The air valves of a sprue picker sit on the side of its column, in a housing with a separate lid. Design the housing's fixed half.

- Datum: the column's flat face, its centre line, and the lower of two pairs of M5 threads. The threads are at ±44 mm, at heights 0 and 199.
- Cables come out of the column on the centre line, at height 37, through a 28 mm grommet.
- The valve manifold, 116 × 26 × 56 mm, has 4.5 mm holes at −33/135 and 73/171.
- The lid is 154 mm wide inside, with its middle at 6, and 275 mm high, from height −25. At top and bottom its front slopes back to 74 mm off the column. M4 screws hold it from both sides, 14 mm off the column, at heights 79 and 230.
- Upward leaves a conduit with an M36 gland. Downward go a 16 mm socket, a 14 mm air inlet and a 22 mm grommet.
- It needs an earth point.
- Valves must be reachable with the lid off. 300 a year.

Access decides the form. The box is a back plate with a shelf at top and bottom, 73 mm deep, and side flanges of only 24 mm. With the lid off, the valves are open from the front and from both sides.

It is one piece of 1.2 mm DC01 sheet, laser cut and bent, so 300 a year need no special tools. The side flanges stop nearly 7 mm short of the shelves. The corners stay open, and nothing is welded.

The shelves carry what enters and leaves: the conduit gland above, and socket, air inlet and grommet below.

An M4 thread in 1.2 mm sheet would have less than two turns. The side flanges therefore have 5.4 mm holes for clinch nuts, and the back has 4 mm holes for pressed studs that hold the manifold and the earth wire. Powder coating finishes it.

Over its side flanges the box is 153.4 mm wide, 0.6 mm less than the lid is inside. The coats on both take about 0.3 mm of that, and the rest is play. At the full 154 mm the coats would be about 0.3 mm too much, and the lid would have to be forced on and would scrape.

The part in OpenSCAD (millimetres):

```openscad
// Valve box. Its origin is on the column's flat face, under the middle of the box: at 6 from the
// column's centre line, and 25 below the lower threads.

$fn = 96;
eps = 0.01;

BOTH = [-1, 1];
SHEET = 1.2;
BOX_X = 6;
BOX_HALF = 76.7;  // 0.3 less than the lid's inside, for the coats on both and some play
BOX_H = 275;
BOX_SHELF = 73;
BOX_FLANGE = 24;
BOX_SCREWS = [for (s = BOTH, z = [25, 224]) [s * 44 - BOX_X, z]];
LID_SCREWS = [[14, 104], [14, 255]];
BOX_WAY = [-BOX_X, 62];
BOX_WAY_D = 28;
BOX_GLAND = [51, 47];
GLAND_THREAD = 36;
// under the box
PENDANT_SOCKET = [0, 50];
AIR_INLET = [-64, 49];
SWING_WAY = [54, 26];
SMALL_SOCKET_D = 16;
INLET_D = 14;
SWING_WAY_D = 22;
MANIFOLD_AT = [14, 178];
MANIFOLD_STUDS = [for (s = BOTH) [s * 53, s * 18]];
EARTH_STUD = [52, 70];

BOX_STUDS = [for (stud = MANIFOLD_STUDS) MANIFOLD_AT + stud];

w = BOX_HALF;
h = BOX_H;
t = SHEET;

// A rectangle that stands on the x axis, with its two lower corners rounded.
module trough(width, depth, radius) {
    hull() {
        for (s = BOTH)
            translate([s * (width / 2 - radius), radius]) circle(radius);
        translate([-width / 2, radius]) square([width, depth - radius]);
    }
}

// The section of a sheet bent into a channel, open towards +y; the radius is the inner one.
module bent(width, depth, t, radius) {
    difference() {
        trough(width, depth, radius + t);
        translate([0, t]) trough(width - 2 * t, depth, radius);
    }
}

// A pattern of equal holes along z, open at both ends.
module pierce(start, end, d, places) {
    for (place = places)
        translate([place[0], place[1], start - eps])
            cylinder(d = d, h = end - start + 2 * eps);
}

difference() {
    union() {
        // back, top and bottom
        translate([0, 0, h / 2]) rotate([0, 90, 0])
            linear_extrude(height = 2 * (w - 2 * t), center = true)
                bent(h, BOX_SHELF, t, t);
        // back and side flanges
        translate([0, 0, 8])
            linear_extrude(height = h - 16)
                bent(2 * w, BOX_FLANGE, t, t);
    }

    // through the back
    rotate([90, 0, 0]) {
        pierce(-t, 0, 5.5, BOX_SCREWS);
        pierce(-t, 0, 4, concat(BOX_STUDS, [EARTH_STUD]));
        pierce(-t, 0, BOX_WAY_D, [BOX_WAY]);
    }

    // through the side flanges
    rotate([90, 0, 90]) pierce(-w, w, 5.4, LID_SCREWS);

    // through the top
    pierce(h - t, h, GLAND_THREAD + 0.4, [BOX_GLAND]);

    // through the bottom
    pierce(0, t, SMALL_SOCKET_D + 0.3, [PENDANT_SOCKET]);
    pierce(0, t, INLET_D + 0.3, [AIR_INLET]);
    pierce(0, t, SWING_WAY_D, [SWING_WAY]);
}
```
